Four battery cartridges of 17.8 kg each stand one above the other in a case, and one removable part must keep them in when the case is stopped at 3 g, which makes 2,100 N forwards. With x across and z up from the centre of the case's front plane, it fixes to M4 threads at x −16 and 21.5, z ±212.3, and the cartridges' faces end 0.6 mm behind that plane. Their pull handles, 16 × 88 mm, come through it at x 10, z 156.7, 57.2, −59.2 and −158.7. A front cover leaves 39 mm of depth, but its ribs come in to z ±208.3, up to 9 mm from the plane. Air must pass beside the part, and a technician takes it off with a screwdriver without losing screws; 4,000 a year.

The load bends a span of 424.6 mm: 2,100 × 424.6 / 8 = 111,000 N mm. A flat 2.5 mm strip would fail many times over, so the plate is a channel with flanges 30 mm deep, pointing forwards into the free depth.

It is 61.5 mm wide, which puts the screws in line with the load and leaves the rest of the front open for air. The windows for the handles are 20 × 92 mm. There the section modulus is still about 1,090 mm³, which gives 102 MPa; DC01 yields at 140 MPa or more.

The flanges stop at z ±207.5, short of the front cover's ribs. The web alone runs on to ±218 and takes the screws. Its 5.6 mm holes hold self-clinching retainers, so the screws stay in the plate.

It is turret punched, braked and powder coated.

The part in CadQuery (millimetres):

```python
"""Retaining plate. A channel across the middle of all four cartridges, in line with its screws; air passes on both sides of it."""

import cadquery as cq

HEIGHT = 440
OUT_Z = HEIGHT / 2
TAB_X = (-28, 33.5)  # the plate's two sides; its screws lie 12 inside them
DIVIDER_T = 1.5
DUCT, BAY = 9.2, 98
SHELF = DUCT + BAY + DIVIDER_T
BAY_END = SHELF + BAY
BAY_FLOORS = (SHELF, DUCT, -DUCT - BAY, -BAY_END)
POST_Z = 212.3
TRAY_W = BAY - 2
TRAY_ZS = [z + TRAY_W / 2 for z in BAY_FLOORS]
HANDLE = (16, 88, 36)
HANDLE_X = 10
PLATE_T, PLATE_Y, PLATE_Z, PLATE_HOLE = 2.5, -30, 207.5, 5.6
SIDES = (1, -1)

PLATE_SCREWS = [(x, s * POST_Z) for s in SIDES for x in (TAB_X[0] + 12, TAB_X[1] - 12)]

t, (a, b) = PLATE_T, TAB_X

channel = (
    cq.Workplane("XY")
    .workplane(offset=-PLATE_Z)
    .polyline([
        (a, PLATE_Y), (a, 0), (b, 0), (b, PLATE_Y),
        (b - t, PLATE_Y), (b - t, -t), (a + t, -t), (a + t, PLATE_Y),
    ])
    .close()
    .extrude(2 * PLATE_Z)
    .edges("|Z").edges(">Y").fillet(2 * t)
    .edges("|Z").edges(cq.selectors.BoxSelector((a + t - 0.1, -t - 0.1, -1), (b - t + 0.1, -t + 0.1, 1)))
    .fillet(t)
)

web = (
    cq.Workplane("XZ")
    .center((a + b) / 2, 0)
    .rect(b - a - 4.8 * t, 2 * (OUT_Z - 2))
    .extrude(t)
)
screw_holes = cq.Workplane("XZ").pushPoints(PLATE_SCREWS).circle(PLATE_HOLE / 2).extrude(t)
windows = (
    cq.Workplane("XZ")
    .pushPoints([(HANDLE_X - 0.5, z) for z in TRAY_ZS])
    .rect(HANDLE[0] + 4, HANDLE[1] + 4)
    .extrude(t)
)

plate = channel.union(web).cut(screw_holes).cut(windows)

result = plate
```
